A floor robot's main roller picks up dirt with a soft covering in two halves. This is the left half, as the robot travels.
- Core: an aluminium hexagon, 12 mm across flats. The sleeve covers 74 mm of it, from the roller's middle outward, and must not slip or need glue.
- The axis lies 19 mm above the floor, which the sleeve must just touch.
- The housing curves round the axis at a radius of 20.5 mm. Below, the upper edges of its mouth lie 5 mm above the floor, 13.8 mm in front of the axis and behind it.
- A suction opening 50 mm wide lies at the roller's middle, so dirt picked up further out has to travel inward.
- About 1,100 rpm in use, with the underside moving toward the robot's rear. A jam loads the roller with up to 0.16 N·m, perhaps all on this half.
- Grit, hair, damp crumbs; hard floors must not be scratched.
- Quantity: 50,000 a year.

Grit and constant flexing at 1,100 rpm suit natural rubber, which resists tearing and leaves floors unmarked.

The bore is a hexagon 11.6 mm across flats. Stretched on to the 12 mm core it grips, and the flats carry the torque. The tube round it is 17 mm across, which leaves 1.8 mm at the hexagon's corners.

Four fins reach a radius of 19 mm: they touch the floor, and pass the housing's curve with 1.5 mm of room and the edges of its mouth with √(13.8² + 14²) − 19 = 0.7 mm. Each tapers from 2.2 mm at the root to 1.2 mm at the tip, so the tip gives way while the root stands up. A jam on one fin pulls with 0.16/0.019 = 8.4 N. The fins meet the tube in a radius of 1 mm, because constant flexing would start cracks in sharp corners.

The fins twist by 60° over the length, wound so that they push dirt toward the middle. The sleeve is pressed round a hexagonal mould core, and the even twist lets the fins unwind from the mould halves.

The part in FreeCAD (millimetres):

```python
"""Left roller sleeve. z runs along the roller's axis, from the roller's middle outward."""

import FreeCAD as App
import Part
from FreeCAD import Vector
from math import cos, degrees, radians, sin, sqrt

LEFT = 1
ROLLER_D = 38
FINS = 4
FIN_TWIST = 60
FIN_ROOT_R = 1  # keeps cracks from starting where the fins flex
CORE_HEX = 12
SLEEVE_L = 74
TUBE_R = 17 / 2


def polar(r, angle):
    return Vector(r * cos(radians(angle)), r * sin(radians(angle)), 0)


def hexagon(across_flats):
    points = [polar(across_flats / sqrt(3), 60 * k) for k in range(6)]
    return Part.Face(Part.makePolygon(points + points[:1]))


hand = LEFT

# one side of the fin on +x, with the round where it meets the tube
root = polar(7.6, degrees(2.2 / 2 / 7.6))
tip = polar(ROLLER_D / 2, degrees(1.2 / 2 / (ROLLER_D / 2)))
along = (tip - root).normalize()
across = Vector(-along.y, along.x, 0)
offset = root.dot(across) + FIN_ROOT_R
center = across * offset + along * sqrt((TUBE_R + FIN_ROOT_R) ** 2 - offset ** 2)
outward = Vector(center).normalize()
on_fin = center - across * FIN_ROOT_R
on_tube = outward * TUBE_R
middle = center - (across + outward).normalize() * FIN_ROOT_R

side = [tip, on_fin, middle, on_tube]
other_side = [Vector(p.x, -p.y, 0) for p in side]

edges = []
for k in range(FINS):
    turn = App.Rotation(Vector(0, 0, 1), 360 * k / FINS)
    next_turn = App.Rotation(Vector(0, 0, 1), 360 * (k + 1) / FINS)
    tip_a, fin_a, mid_a, tube_a = [turn.multVec(p) for p in other_side]
    tip_b, fin_b, mid_b, tube_b = [turn.multVec(p) for p in side]
    edges += [
        Part.Arc(tube_a, mid_a, fin_a).toShape(),
        Part.LineSegment(fin_a, tip_a).toShape(),
        Part.LineSegment(tip_a, tip_b).toShape(),
        Part.LineSegment(tip_b, fin_b).toShape(),
        Part.Arc(fin_b, mid_b, tube_b).toShape(),
        Part.Arc(tube_b, polar(TUBE_R, 360 * (k + 0.5) / FINS), next_turn.multVec(other_side[3])).toShape(),
    ]
outline = Part.Wire(edges)

# the outline swept up the axis, turned by a helix
axis = Part.Wire([Part.makeLine(Vector(0, 0, 0), Vector(0, 0, SLEEVE_L))])
helix = Part.makeHelix(360 / FIN_TWIST * SLEEVE_L, SLEEVE_L, 1, 0, hand < 0)
sweep = Part.BRepOffsetAPI.MakePipeShell(axis)
sweep.setAuxiliarySpine(helix, True, 0)
sweep.add(outline)
sweep.build()
sweep.makeSolid()
part = sweep.shape()

part = part.cut(hexagon(CORE_HEX - 0.4).extrude(Vector(0, 0, SLEEVE_L)))

result = part
Part.show(result)
```
